Design a hand knob for M8 studs: each telescope mount uses six, or 1,200 a year, four to hold its base on a pier and two to clamp its altitude. The stud is 40 mm long, turns with the knob and must stand out 26 mm beneath it, and a gloved hand tightens it to about 2 N m, outdoors between -20 and 40 °C. On the altitude clamps the knob bears on a washer 16 mm across and 1.6 mm thick, and a shoulder 8 mm high runs past 21 mm from the stud's axis, with a wall taller than the knob opposite, 23 mm from the axis; on the pier it bears on a flat plate, with the nearest obstacle 25 mm away.

The shoulder decides the diameter. With a 1.6 mm washer and a 5 mm hub the arms start 6.6 mm up, still below the shoulder's 8 mm top, so they must pass inside 21 mm. A radius of 20.5 mm leaves 0.5 mm there, and 2.5 mm to the wall opposite.

Within that circle, four arms give a glove a firm hold: 2 N m across 41 mm is a pair of forces of about 49 N. Wide scoops of 26 mm radius cut in to a 13.5 mm waist, which leaves 9.5 mm of metal round the thread.

The 18 mm hub covers the washer and lifts the arms 5 mm off it. The total height of 14 mm is the stud's 40 less the 26 that must stand out, and all of it is threaded. The stud is screwed in flush with the top and held with thread lock; without it the knob would turn on the stud.

It is milled from 6061-T6 flat bar, hub side first, then anodised. The outline is open all round for the cutter.

The model, in build123d:

```python
"""Star knob."""

from build123d import *

STAR_R, STAR_T, STAR_HUB_D, STAR_H = 20.5, 9, 18, 14
STAR_ARMS = (4, 26, 13.5)


def on(face, level, spots):
    """Places on the face that looks toward +X, -Y and so on; a spot gives the other two coordinates."""
    k = "XYZ".index(face[1])
    way = [int(face[0] + "1") * (i == k) for i in range(3)]
    return [Location(Plane(origin=(*s[:k], level, *s[k:]), z_dir=way)) for s in spots]


CENTRE = [(0, 0)]
DOWN, UP = (Align.CENTER, Align.CENTER, Align.MAX), (Align.CENTER, Align.CENTER, Align.MIN)


def prism(shape, axis, start, end, mode=Mode.ADD):
    """A sketch, drawn in the other two coordinates, drawn out along an axis."""
    plane = {"X": Plane.YZ.offset(start), "Y": Plane.XZ.offset(-start), "Z": Plane.XY.offset(start)}[axis]
    extrude(plane * shape, amount=end - start, dir=[axis == a for a in "XYZ"], mode=mode)


def bore(places, d, depth):
    with Locations(*places):
        Cylinder(d / 2, depth, align=DOWN, mode=Mode.SUBTRACT)


def fluted(d, count, flute_r, depth):
    with BuildSketch(mode=Mode.PRIVATE) as grip:
        Circle(d / 2)
        with PolarLocations(d / 2 - depth + flute_r, count):
            Circle(flute_r, mode=Mode.SUBTRACT)
        fillet(grip.vertices(), 1)
    return grip.sketch


def star_knob(arms, scoop, waist):
    with BuildPart() as knob:
        prism(fluted(2 * STAR_R, arms, scoop, STAR_R - waist), "Z", STAR_H - STAR_T, STAR_H)
        chamfer(knob.edges().group_by(Axis.Z)[-1], 0.6)
        Cylinder(STAR_HUB_D / 2, STAR_H - STAR_T, align=UP)
        bore(on("+Z", STAR_H, CENTRE), 8, STAR_H)
    return knob.part


result = star_knob(*STAR_ARMS)
```
